Between its main frames, a router's plywood deck needs bearers that span from one side beam to the other. The deck's underside and the beams' undersides lie in one plane, the datum. Each beam is 38 mm wide and has an M8 T-slot along the middle of its underside; the slots are 1586 mm apart. The deck is held by M8 screws with nuts below, on a line across the machine at the middle and 540 mm to each side. At worst a bearer takes 830 N at mid-span from cutter thrust, deck and sheet. The screws into the beams are driven from below. The shop needs 900 a year.

Beams and deck share one plane, so a single flat flange can meet both. I fold a channel from 4 mm steel, 1624 mm long, and powder coat it. The top flange is 52 mm deep and takes two M8 screws into each beam and three deck screws.

The channel is 56 mm high, with a 40 mm lower flange. As a freely supported beam it bends about 1.2 mm under 830 N at mid-span, at 830 x 1586 / 4 / 9,360 = 35 MPa. Strength is ample; the bending is accepted, since the deck also spreads load to the next bearers.

The lower flange stops at 754 mm from the middle, while the beam screws sit at 793 mm. A driver therefore reaches them straight from below. The web tapers towards the ends.

The part in FreeCAD (millimetres):

```python
"""Deck support. A channel hung under the side beams; its lower flange stops short, so that a driver reaches the screws."""

import math
import FreeCAD as App
import Part
from FreeCAD import Vector

CELL = 38  # slot pitch
BEAM_IN = 774  # inner face of a side beam
BEAM_X, BEAM_OUT = BEAM_IN + CELL / 2, BEAM_IN + CELL
FLANGE_HOLE = 29  # from the back of a channel to the holes in its flange
FRAME_T = 4
CROSS_W = 50
SUPPORT_H = 56
SUPPORT_HOLES = (22, 40)
DECK_BOLTS = (-540, 0, 540)
Z = Vector(0, 0, 1)
SIDES = (-1, 1)
CLEAR = {3: 3.4, 4: 4.5, 5: 5.5, 6: 6.6, 8: 9, 12: 13.5}


def along_y(corners, y0, y1):
    points = [Vector(x, y0, z) for x, z in corners]
    return Part.Face(Part.makePolygon(points + points[:1])).extrude(Vector(0, y1 - y0, 0))


def holes(points, way, d, depth):
    return [Part.makeCylinder(d / 2, depth, Vector(*p), way) for p in points]


def flange(end, z, out, t, height):
    """A square bend that starts at the web's edge at z, from -end to end, and its flange.

    out is 1 for a bend upwards, -1 for one downwards; height is measured from the back of the web.
    """
    root, mid = 2 * t, math.sqrt(0.5)

    def at(y, rise):
        return Vector(-end, y, z + out * rise)

    outer = Part.Arc(at(0, 0), at(-root + root * mid, root * mid), at(-root, root)).toShape()
    plate = Part.makePolygon([at(-root, root), at(-height, root), at(-height, t), at(-root, t)])
    inner = Part.Arc(at(-root, t), at(-root + t * mid, t * mid), at(-t, 0)).toShape()
    edge = Part.LineSegment(at(-t, 0), at(0, 0)).toShape()
    section = Part.Face(Part.Wire([outer, *plate.Edges, inner, edge]))
    solid = section.extrude(Vector(2 * end, 0, 0))
    corners = [e for e in solid.Edges
               if e.CenterOfMass.y < -height + 0.1 and abs(e.CenterOfMass.x) > end - 0.1]
    return solid.makeFillet(3, corners)


root, short = 2 * FRAME_T, BEAM_IN - 20
low = root - SUPPORT_H
support = along_y([(-BEAM_OUT, -root), (-BEAM_OUT, -30), (-short, low), (short, low), (BEAM_OUT, -30), (BEAM_OUT, -root)], -FRAME_T, 0)
support = support.multiFuse([
    flange(BEAM_OUT, -root, 1, FRAME_T, CROSS_W + 2),
    flange(short, low, -1, FRAME_T, 40),
]).removeSplitter()
support = support.cut(
    holes([(s * BEAM_X, -y, 0) for s in SIDES for y in SUPPORT_HOLES], -Z, CLEAR[8], FRAME_T)
    + holes([(x, -FLANGE_HOLE, 0) for x in DECK_BOLTS], -Z, CLEAR[8], FRAME_T)
)

result = support
Part.show(result)
```
